This is the shell behind the two sludge augers of an underwater dredging robot; six a year. Datum: the upper auger's axis, with n rearward and w upward along the shell's back.

The lower auger lies at w = -190, and both are 160 across. End plates close the shell at x = ±612, and their rear edges are at n = 153. Two arms carry it through lugs welded upright on its back at x = ±243. A suction chamber, 330 wide inside, is welded behind it from w = -278 to -40 and needs an opening from the augers. A rubber lip and its strip hang below, on eight M6 bolts 160 apart at n = 115.

The robot may drive it into a wall with 2,700 N, at worst at one end. Sludge and stones rub along it, and people handle it.

A long shell that must resist bending and take welded parts is best folded from one sheet. I use 3 mm 304, laser-cut and bent twice, which needs no tooling of its own.

The back stands at n = 153, which leaves 70 between its inner face and the flights for sludge on its way to the middle. A brow and a sill, each 58 deep, fold forward at w = 30 and -290. They turn the sheet into a channel, and the sill gives the lip its seat with eight 6.6 holes.

With the push at one end, the moment at the arm's lug is 2,700 N × 369 mm = 996 N m. The channel's modulus there is about 5,500 mm³ with a lip hole taken off, so it sees about 180 MPa. Yield is about 205, so a stiffener welded in later is welcome.

The mouth is 320 × 220 with 10 mm corners. It sits low, behind the lower auger, inside the chamber's outline.

The laser leaves every cut edge sharp, and people handle the shell. All of them, the mouth's and the holes' too, are broken by 0.3 mm after cutting, before the sheet is bent.

The part in CadQuery (millimetres):

```python
"""Hood. Drawn in x, n and w."""

import cadquery as cq

CLEAR = {3: 3.4, 4: 4.5, 5: 5.5, 6: 6.6, 8: 9, 10: 11, 12: 13.5, 16: 18}
HOOD_X, HOOD_T, HOOD_N, HOOD_TOP, HOOD_BOTTOM, HOOD_BROW, HOOD_SILL = 612, 3, 153, 30, -290, 95, 95
MOUTH_X = 160
MOUTH_W = (-270, -50)
LIP_SCREWS = [(160 * (k - 3.5), 115) for k in range(8)]
EDGE_BREAK = 0.3  # on every cut edge, because people handle the shell


n, t = HOOD_N, HOOD_T
shape = [
    (HOOD_BROW, HOOD_TOP),
    (n, HOOD_TOP),
    (n, HOOD_BOTTOM),
    (HOOD_SILL, HOOD_BOTTOM),
    (HOOD_SILL, HOOD_BOTTOM + t),
    (n - t, HOOD_BOTTOM + t),
    (n - t, HOOD_TOP - t),
    (HOOD_BROW, HOOD_TOP - t),
]
part = (
    cq.Workplane("YZ", origin=(-HOOD_X, 0, 0))
    .polyline(shape)
    .close()
    .extrude(2 * HOOD_X)
    .edges("|X")
    .filter(lambda e: abs(e.Center().y - (n - t)) < 0.1)
    .fillet(t + 1)
    .edges("|X")
    .filter(lambda e: abs(e.Center().y - n) < 0.1)
    .fillet(2 * t + 1)
)

mouth = (
    cq.Workplane("XY", origin=(0, n - t, sum(MOUTH_W) / 2))
    .box(2 * MOUTH_X, t, MOUTH_W[1] - MOUTH_W[0], centered=(True, False, True))
    .edges("|Y")
    .fillet(10)
)
screws = (
    cq.Workplane("XY", origin=(0, 0, HOOD_BOTTOM))
    .pushPoints(LIP_SCREWS)
    .circle(CLEAR[6] / 2)
    .extrude(t)
)
part = part.cut(mouth).cut(screws)

# The sheet's own rim, and the rims of the mouth and the holes; broken in the flat, before bending
rim = [
    edge
    for edge in part.edges().vals()
    if abs(edge.Center().x) > HOOD_X - 1 or edge.Center().y < max(HOOD_BROW, HOOD_SILL) + 1
]
openings = [edge for face in part.faces().vals() for wire in face.innerWires() for edge in wire.Edges()]

result = part.newObject(rim + openings).chamfer(EDGE_BREAK)
```
